A foam-sensing electrode passes through a gland on the lid of a fermenter. The user slides it to the height wanted and locks it with one screw. The part wanted here sits between screw and electrode.

- Electrode: 8 mm diameter, with a soft PTFE skin that must not be dented or cut.
- Gland: an 11.1 mm bore, open at the top and 16.5 mm deep to a flat seat. An O-ring below the seat does the sealing.
- Screw: M4, pointing at the axis 4.5 mm above the seat.
- 0.5 bar in the vessel pushes the electrode up with 0.05 × π/4 × 8² = 2.5 N.
- With the screw slackened, the electrode must slide again.
- The gland goes through steam at 121 °C with everything in it.
- Quantity: 150 a year.

An M4 screw bearing straight on PTFE would dig in. The collet puts a 1.5 mm wall between them and spreads the force round the electrode.

It is a sleeve, 11 mm outside and 8 mm inside, with a 1.5 mm slit down one side for its whole length. A closed ring would hardly shrink under the screw. Closing this slit fully would take 1.5 / π = 0.48 mm off the diameter, far more than the fit needs. The slit is set a quarter turn from the screw.

PEEK suits this: it is stiff enough to take the screw's tip, springs open when the screw is slackened, and bears 121 °C steam. At 150 a year it is turned from rod, reamed to 8 mm and slit.

The length is 16.5 mm, from the seat to the gland's top. That guides the electrode over two of its diameters, so it stands upright. The collet has no sealing to do, so the slit can run right through.

CAD program (build123d, mm):

```python
"""Gland collet. The gland's screw closes it round the electrode's insulation."""

from build123d import *

GLAND_H = 21
ELECTRODE_D = 8
COLLET_D = 11
COLLET_Z = 4.5
COLLET_SLIT = 1.5
CUT = Mode.SUBTRACT


def turned(*corners, mode=Mode.ADD):
    """Revolves a profile of (diameter, z) corners about z; a third number chamfers that corner."""
    spots, points = [Vector(c[0] / 2, c[1]) for c in corners], []
    for k, (spot, corner) in enumerate(zip(spots, corners)):
        neighbours = spots[k - 1], spots[(k + 1) % len(spots)]
        points += [spot + (n - spot).normalized() * corner[2] for n in neighbours] if corner[2:] else [spot]
    revolve(Plane.XZ * Face(Wire.make_polygon(points)), Axis.Z, mode=mode)


def ring(outer, inner, height, z=0, mode=Mode.ADD):
    turned((inner, z), (outer, z), (outer, z + height), (inner, z + height), mode=mode)


with BuildPart() as collet:
    ring(COLLET_D, ELECTRODE_D, GLAND_H - COLLET_Z)
    Box(COLLET_SLIT, COLLET_D, GLAND_H, align=(Align.CENTER, Align.MIN, Align.MIN), mode=CUT)

result = collet.part
```
